A kiosk's orange trim bar turns down the rear of each side with an outer corner radius of 100 mm, and this part fills the narrow strip left between that bar and the cabinet's rear face. From mid-height and from the rear face, the bar's outer edge runs 14 mm forward of the rear, and 535.5 mm above and below the middle. The lower panel begins at that edge, the roof 2 mm above it. The strip must lie flush with bar and panels, 14 mm outside a 2 mm wall sheet whose rear edge ends 1.5 mm short of the rear face and is its only support. An open door comes to rest against it; it is seen and touched by guests, and 200 are made a year.

The visible strip is under 14 wide and over a metre long, so by itself it would be a ribbon. A fold along the rear edge makes it an angle: 1.5 mm DC01, turned in 17. That fold also solves the support. It reaches across the 14 mm step and laps the wall sheet's rear edge, where TIG stitches join the two, and it gives the open door a firm corner to lie on.

The front edge runs 0.3 behind the trim bar, with a radius of 100.3 at both ends. There the strip widens into two ears that fill the square corners outside the curve. I end the ears 86 from the rear, where they have thinned to 3.4 mm. The length is 1,070.4, or 0.3 short of the bar's outer edge at each end, which leaves 0.3 to the lower panel and 2.3 to the roof.

The 100.3 is struck about the bar's own centre, 114 from the rear and 435.5 from mid-height, which keeps 0.3 all round. The bar's own radius of 100, merely moved 0.3 rearward, would let the gap narrow to 0.08 at the ears' tips, and two coats of paint at some 0.06 each would close that.

It is the same upside down, so one piece serves both sides. The cut edges are brushed to a 0.3 break.

The part in build123d (millimetres):

```python
"""Rear pillar. The narrow strip behind the trim, flush with the side panel and the roof.

x runs rearward from the kiosk's middle, so the rear face is at x = 625; y runs up from mid-height, and z inward from the strip's outer face.
"""

import math
from collections import defaultdict
from build123d import *

HALF_D = 625
WINDOW_R = 100
SKIN = 1.5
EDGE_BREAK = 0.3  # cut edges that a hand meets are brushed
TRIM = 14
COUNTER_Z, CEILING_Z = 857, 1900
CABIN_Y = HALF_D - TRIM
REAR_LIP = 17  # the fold ends 1 past the wall sheet's inner face
WINDOW_H = CEILING_Z - COUNTER_Z
CUT = Mode.SUBTRACT
X = Vector(1, 0, 0)
Z = Vector(0, 0, 1)
SIDES = (-1, 1)


def block(x0, x1, y0, y1, z0, z1, r=0, plane=Plane.XY, mode=Mode.ADD):
    """A rectangle with corners of radius r, extruded from z0 to z1."""
    with BuildSketch(plane.offset(z0)) as outline:
        with Locations(((x0 + x1) / 2, (y0 + y1) / 2)):
            RectangleRounded(x1 - x0, y1 - y0, r) if r else Rectangle(x1 - x0, y1 - y0)
    extrude(outline.sketch, z1 - z0, dir=plane.z_dir, mode=mode)


def strip(points, t, z0, z1, r=None, plane=Plane.XY):
    """Bent sheet along a centre line, with inside radius r."""
    line, r = [Vector(p) for p in points], r or t
    ways = [(b - a).normalized() for a, b in zip(line, line[1:])]
    with BuildSketch(plane.offset(z0)) as section:
        with BuildLine():
            for side in SIDES:
                at = line[0] + Z.cross(ways[0]) * (side * t / 2)
                for corner, before, after in zip(line[1:], ways, ways[1:]):
                    turn, hand = math.radians(before.get_angle(after)), math.copysign(1, before.cross(after).Z)
                    centre = corner + (after - before).normalized() * ((r + t / 2) / math.cos(turn / 2))
                    arc = [centre - Z.cross(w).normalized() * (hand * (r + t / 2) - side * t / 2) for w in (before, before + after, after)]
                    Line(at, arc[0])
                    ThreePointArc(*arc)
                    at = arc[2]
                Line(at, line[-1] + Z.cross(ways[-1]) * (side * t / 2))
            for end in (0, -1):
                Line(*[line[end] + Z.cross(ways[end]) * (side * t / 2) for side in SIDES])
        make_face()
    extrude(section.sketch, z1 - z0, dir=plane.z_dir)


def flange(way, at, lo, hi, t, height, r=None):
    """Folds an edge of a plate on z = 0 upward. Its outside lies at `at` along way; it spans lo to hi on the other axis."""
    plane = Plane((0, 0, 0), x_dir=way, z_dir=way.cross(Z))
    ends = sorted(v * (plane.z_dir.X + plane.z_dir.Y) for v in (lo, hi))
    strip([(at - (r or t) - t - 1, t / 2), (at - t / 2, t / 2), (at - t / 2, height)], t, *ends, r, plane)


def break_edges(part, size):
    """Chamfers a sheet piece's cut edges on both sides; size 0 leaves them as the laser does."""
    beside = defaultdict(list)
    for face in part.faces():
        for edge in face.edges():
            beside[edge].append(face)
    sides = list(part.faces().sort_by(SortBy.AREA)[-2:])
    for face in sides:  # each side runs on round the bends
        for edge in face.outer_wire().edges():
            sides += [other for other in beside[edge] if other not in sides and other.normal_at(edge @ 0.5).dot(face.normal_at(edge @ 0.5)) > 0.999]
    if size:
        chamfer([edge for edge, pair in beside.items() if sum(face in sides for face in pair) == 1], size)


edge_break = EDGE_BREAK

half = WINDOW_H / 2 + TRIM
with BuildPart() as part:
    block(CABIN_Y - 72, HALF_D - 2 * SKIN, 0.3 - half, half - 0.3, 0, SKIN)
    block(0, CABIN_Y + 0.3, -half - 0.3, half + 0.3, 0, SKIN, WINDOW_R + 0.3, mode=CUT)  # 0.3 clear of the trim bar, round its corners too
    flange(X, HALF_D, 0.3 - half, half - 0.3, SKIN, REAR_LIP)
    break_edges(part, edge_break)

result = part.part
```
